A small piston pump needs its inlet valve, its outlet valve and the seal between its cylinder and head. We build 100,000 a year.

The pocket in the cylinder is a slot with round ends, 15.2 x 8.4 mm and 0.8 mm deep, and the head screws down over it, with a bead 0.15 mm high round each port. The ports lie on the slot's long axis, 3.4 mm either side of the middle. At the outlet, water comes up through a 1.8 mm hole in the cylinder, whose seat rises by 5 degrees from one long side of the slot towards the other, to bend the flap and so keep it shut under the head of water from the tank above, and the head has a chamber above, 5.4 mm across and 2.2 mm deep. At the inlet it comes down through a 1.2 mm hole in the head, into an equal chamber in the cylinder.

The pump makes 3.4 strokes a second at up to 0.5 bar. A blocked jet raises that to 5 bar, which must neither leak out nor force a valve through its hole.

Silicone stays soft in water and can be gasket and hinge at once, so a single pressed sheet does it. At 1 mm thick in a 0.8 mm pocket it is squeezed by 20%. The outline is 15 x 8.2 mm, which leaves 0.1 mm all round.

Each port has a round window, 5.4 mm across like its chamber, with a 3.4 mm flap inside. That keeps 1.4 mm of gasket round each window and between the two. The flap overlaps the outlet hole by 0.8 mm and the inlet hole by 1.1 mm. At 5 bar the outlet flap is pressed on its hole with 1.3 N, and at full thickness it bridges the hole.

Each flap hangs on a neck 1.6 mm wide and 1 mm long. Both necks lie on the low side of the outlet's seat. The neck is thinned to 0.5 mm on the side that the flap lifts to, so it bends easily that way. The two necks are thinned on opposite faces.

The part in CadQuery (millimetres):

```python
"""Valve sheet. The gasket between cylinder and head, with a flap over each port. Each flap's neck is thinned on the side that it lifts to.
The origin lies at half the thickness, 1.5 mm from the slot's middle towards the outlet. Z points to the head, and X to the low side of the outlet's seat."""

import cadquery as cq

OUTLET_Y = -1.9
INLET_Y = 4.9
SHEET_R = 4.1
SHEET_T = 1
FLAP_R = 1.7
FLAP_ROOM_R = 2.7
FLAP_NECK = 1.6


def valve_slot(r):
    """The outline round both ports."""
    return (
        cq.Workplane("XY")
        .center(0, (OUTLET_Y + INLET_Y) / 2)
        .slot2D(INLET_Y - OUTLET_Y + 2 * r, 2 * r, 90)
    )


ports = cq.Workplane("XY").pushPoints([(0, OUTLET_Y), (0, INLET_Y)])
rooms = ports.circle(FLAP_ROOM_R).extrude(SHEET_T / 2, both=True)
flaps = ports.circle(FLAP_R).extrude(SHEET_T / 2, both=True)
necks = ports.rect(FLAP_ROOM_R + 0.2, FLAP_NECK, centered=(False, True)).extrude(SHEET_T / 2, both=True)

sheet = valve_slot(SHEET_R).extrude(SHEET_T / 2, both=True).cut(rooms).union(flaps).union(necks)

for y, side in ((OUTLET_Y, 1), (INLET_Y, -1)):
    ring = (
        cq.Workplane("XY", origin=(0, y, 0))
        .circle(FLAP_ROOM_R)
        .circle(FLAP_R)
        .extrude(side * SHEET_T)
    )
    sheet = sheet.cut(ring)

result = sheet
```
